This housing carries the belt-driven shaft of a punch press spindle and covers the tail of its sliding quill; 150 are needed a year. From its belt end, two 55 x 13 mm angular contact bearings sit at 1 to 14 and 28 to 41 mm, backs facing, and the outer one carries 1,040 N. The 75 mm quill starts at 42 mm; a 12 mm round dog on it, reaching 44 mm from the axis, slides from 49 to 74 mm and must stop the quill turning. An 88 mm bush seats from 81 mm to the joint at 86 mm, where four M6 x 90 screws on a 100 mm circle enter the next housing. Two M8 switches face the dog at 49 and 74 mm, on plates 34 mm long with M4 screws 12 mm to each side. The quill's room needs a G1/8 breather and the bush an M6 grease nipple, neither standing out. Oil mist and scale surround it, and the body may be 130 mm across.

The two bearings and the bush must share one axis, so all three seats are ground in one holding. The body is C45, turned from tube and blackened.

A rib 14 mm long with a 50 mm bore takes the backs of both outer rings. Round the quill's tail the bore opens to 77 mm, at least 1 mm clear. The outside is 115 mm: the 11 mm counterbores on the 100 mm circle then keep 2 mm of wall.

The dog runs in a keyway 12.2 mm wide. It is open at the joint, so the dog slides in as the housings close. Above it, a flat at 54.5 mm from the axis is 36.7 mm wide, enough for the 34 mm plates. Breather and nipple sit in counterbores 4 mm deep. A 79 mm pocket beside the bush holds its grease.

The model, in OpenSCAD:

```openscad
// Rear housing.

$fn = 96;

EDGE = 0.5;
STROKE = 25;
BEARING_D = 55;
BEARING_W = 13;
RIB_D = 50;
M4_DEPTH = 10;
BODY_D = 115;
REAR_L = 86;
SCREWS = 4;
SCREW_CIRCLE = 100;
SCREW_ANGLE = 45;
SCREW_HOLE_D = 6.6;
COUNTERBORE_D = 11;
SCREW_SUNK = 6.5;
INPUT_AT = 1;
INPUT_GAP = 14;
RIB_AT = INPUT_AT + BEARING_W;
ROOM_D = 77;
ROOM_AT = RIB_AT + INPUT_GAP + BEARING_W;
PORT_D = 9.73;
PORT_SEAT_D = 15;
// the breather of the room behind the quill and the rear nipple are sunk into the underside
BREATHER_AT = 49;
SUNK_R = 53.5;
REAR_NIPPLE_AT = 77;
REAR_NIPPLE_SEAT_D = 12;  // M6
POCKET_D = 79;
HOME_AT = 49;
SWITCHES = [HOME_AT, HOME_AT + STROKE];
SWITCH_HOLE_D = 9;
DOG_D = 12;
DOG_R = 44;
DOG_WAY_W = DOG_D + 0.2;  // its keyway in the rear housing keeps the quill from turning
FLAT_R = 54.5;
FLAT_AT = HOME_AT - 8;
FLAT_L = STROKE + 16;
PLATE_SCREWS = [-12, 12];
QUILL_AT = ROOM_AT + 1;
GLAND_D = 88;
GLAND_SUNK = 5;
GLAND_AT = REAR_L - GLAND_SUNK;
eps = 0.01;

// Profiles as [diameter, z], from the rear end up
REAR_OUTSIDE = [
    [BODY_D - 2 * EDGE, 0], [BODY_D, EDGE],
    [BODY_D, REAR_L - EDGE], [BODY_D - 2 * EDGE, REAR_L]
];
REAR_BORE = [
    [BEARING_D + 2 * EDGE, 0], [BEARING_D, EDGE],
    [BEARING_D, RIB_AT], [RIB_D, RIB_AT],
    [RIB_D, RIB_AT + INPUT_GAP], [BEARING_D, RIB_AT + INPUT_GAP],
    [BEARING_D, ROOM_AT - EDGE], [BEARING_D + 2 * EDGE, ROOM_AT],
    [ROOM_D, ROOM_AT], [ROOM_D, REAR_NIPPLE_AT],
    [POCKET_D, REAR_NIPPLE_AT], [POCKET_D, GLAND_AT],
    [GLAND_D, GLAND_AT], [GLAND_D, REAR_L - EDGE],
    [GLAND_D + 2 * EDGE, REAR_L]
];

// The face to revolve: between an outside and a bore.
module half_section(outside, bore) {
    polygon([
        for (p = outside) [p[0] / 2, p[1]],
        for (i = [len(bore) - 1 : -1 : 0]) [bore[i][0] / 2, bore[i][1]]
    ]);
}

// A place on the +X side, looking outward.
module side(r, z, across = 0) {
    translate([r, across, z]) rotate([0, 90, 0]) children();
}

// A place on the +Y side, looking outward.
module underside(r, z) {
    translate([0, r, z]) rotate([-90, 0, 0]) children();
}

// Holes go down from z = 0.
module hole(d, depth) {
    translate([0, 0, -depth]) cylinder(d = d, h = depth + eps);
}

module counterbore_hole(d, seat_d, sunk, depth) {
    hole(d, depth);
    hole(seat_d, sunk);
}

difference() {
    rotate_extrude($fn = 360) half_section(REAR_OUTSIDE, REAR_BORE);

    for (i = [0 : SCREWS - 1])
        rotate([0, 0, SCREW_ANGLE + i * 360 / SCREWS])
            translate([SCREW_CIRCLE / 2, 0, 0])
                rotate([180, 0, 0])
                    counterbore_hole(SCREW_HOLE_D, COUNTERBORE_D, SCREW_SUNK, REAR_L + eps);

    // the dog's keyway
    translate([0, 0, QUILL_AT])
        linear_extrude(REAR_L)
            hull()
                for (x = [0, DOG_R])
                    translate([x, 0]) circle(d = DOG_WAY_W);

    // the flat for the switches
    translate([FLAT_R, -BODY_D / 2, FLAT_AT])
        cube([BODY_D, BODY_D, FLAT_L]);

    for (z = SWITCHES) {
        side(FLAT_R, z) hole(SWITCH_HOLE_D, FLAT_R - DOG_R);
        for (y = PLATE_SCREWS)
            side(FLAT_R, z, y) hole(4, M4_DEPTH);
    }

    underside(BODY_D / 2, BREATHER_AT)
        counterbore_hole(PORT_D, PORT_SEAT_D, BODY_D / 2 - SUNK_R, BODY_D / 2);
    underside(BODY_D / 2, REAR_NIPPLE_AT)
        counterbore_hole(6, REAR_NIPPLE_SEAT_D, BODY_D / 2 - SUNK_R, BODY_D / 2);
}
```
